Between a hoist's rope and its hook sits a swivel. Its housing turns and hangs on a thrust bearing; the piece I want stands still in it and joins it to the rope.

z = 0 is 1 mm above the housing's top.
- Above: the rope's thimble, 8 mm thick and 26 mm across, hangs on a 10 mm clevis pin at z = 27. The pin has room for 21 mm between its head and its washer.
- z = −1 to −16: a plain bush, 15 mm bore.
- z = −16 to −25: a thrust bearing, 15 mm bore.
- From z = −25 down to −44: an M12 castle nut that carries the bearing. A 4 mm spring pin at z = −40 locks it. Stay above z = −47.

The pull is 1.96 kN, with 2.8 kN in an emergency stop, many times an hour. If this part breaks, the load falls. 200 a year.

A falling load is the risk here, so the part is one piece of 42CrMo4 with no joint in the load's path. It is turned from bar, and the fork is then milled and cross-drilled.

The fork is 25 mm across with flats 21 mm apart for the pin's head and washer. A 9 mm slot takes the 8 mm thimble, and its floor at z = 12 leaves the thimble's round room below the pin. The pin's hole is 10.2 mm, with 6.9 mm of steel above it.

The shank is 14.96 mm, to turn in the bush and pass the bearing. Below it an M12 thread runs to z = −45. The smallest full section is the thread's relief, 9.5 mm: 2,800 N / 71 mm² = 39 MPa, low enough for frequent stops. The 4 mm cross hole lies near the thread's end, where most of the nut's load has already been taken up.

The part in CadQuery (millimetres):

```python
"""Swivel spindle."""

import cadquery as cq

EYE_PIN_Z = 1818
FORK_Z = (1791, 1830)
FORK_D = 25
FORK_AF = 21
FORK_SLOT = 9
SWIVEL_Z = (1719, 1790)
SWIVEL_ROOF = 15
THRUST = (15, 28, 9)
SWIVEL_TAIL = 1746
EYE_PIN_D = 10
SPRING_PIN_D = 4
CROSS_PIN_Z = 1751
LOW = (True, True, False)

THRUST_Z = SWIVEL_Z[1] - SWIVEL_ROOF - THRUST[2]
FORK_ROOT = 12  # the slot's floor above the fork's shoulder
FORK_H = FORK_Z[1] - FORK_Z[0]
SWIVEL_RELIEF = (9.5, THRUST_Z - FORK_Z[0] - 3, THRUST_Z - FORK_Z[0])

fork = (
    cq.Workplane("XY")
    .circle(FORK_D / 2)
    .extrude(FORK_H)
    .faces("<Z").edges().chamfer(0.5)
    .faces(">Z").edges().chamfer(1)
)
seat = (
    cq.Workplane("XY", origin=(0, 0, THRUST_Z - FORK_Z[0]))
    .circle((THRUST[0] - 0.04) / 2)
    .extrude(FORK_Z[0] - THRUST_Z)
    .faces("<Z").edges().chamfer(0.4)
)
tail = (
    cq.Workplane("XY", origin=(0, 0, SWIVEL_TAIL - FORK_Z[0]))
    .circle(12 / 2)
    .extrude(THRUST_Z - SWIVEL_TAIL)
    .faces("<Z").edges().chamfer(1.2)
)
relief = (
    cq.Workplane("XY", origin=(0, 0, SWIVEL_RELIEF[1]))
    .circle(SWIVEL_RELIEF[0] / 2 + 5)
    .circle(SWIVEL_RELIEF[0] / 2)
    .extrude(SWIVEL_RELIEF[2] - SWIVEL_RELIEF[1])
)
slot = cq.Workplane("XY", origin=(0, 0, FORK_ROOT)).box(2 * FORK_D, FORK_SLOT, FORK_H, centered=LOW)
flats = (
    cq.Workplane("XY", origin=(0, 0, FORK_ROOT))
    .pushPoints([(0, -(FORK_AF + FORK_D) / 2), (0, (FORK_AF + FORK_D) / 2)])
    .box(2 * FORK_D, FORK_D, FORK_H, centered=LOW)
)
eye_pin_hole = (
    cq.Workplane("XZ", origin=(0, 0, EYE_PIN_Z - FORK_Z[0]))
    .circle((EYE_PIN_D + 0.2) / 2)
    .extrude(FORK_D, both=True)
)
cross_pin_hole = (
    cq.Workplane("XZ", origin=(0, 0, CROSS_PIN_Z - FORK_Z[0]))
    .circle(SPRING_PIN_D / 2)
    .extrude(FORK_D, both=True)
)

spindle = (
    fork.union(seat)
    .union(tail)
    .cut(relief)
    .cut(slot)
    .cut(flats)
    .cut(eye_pin_hole)
    .cut(cross_pin_hole)
)

result = spindle
```
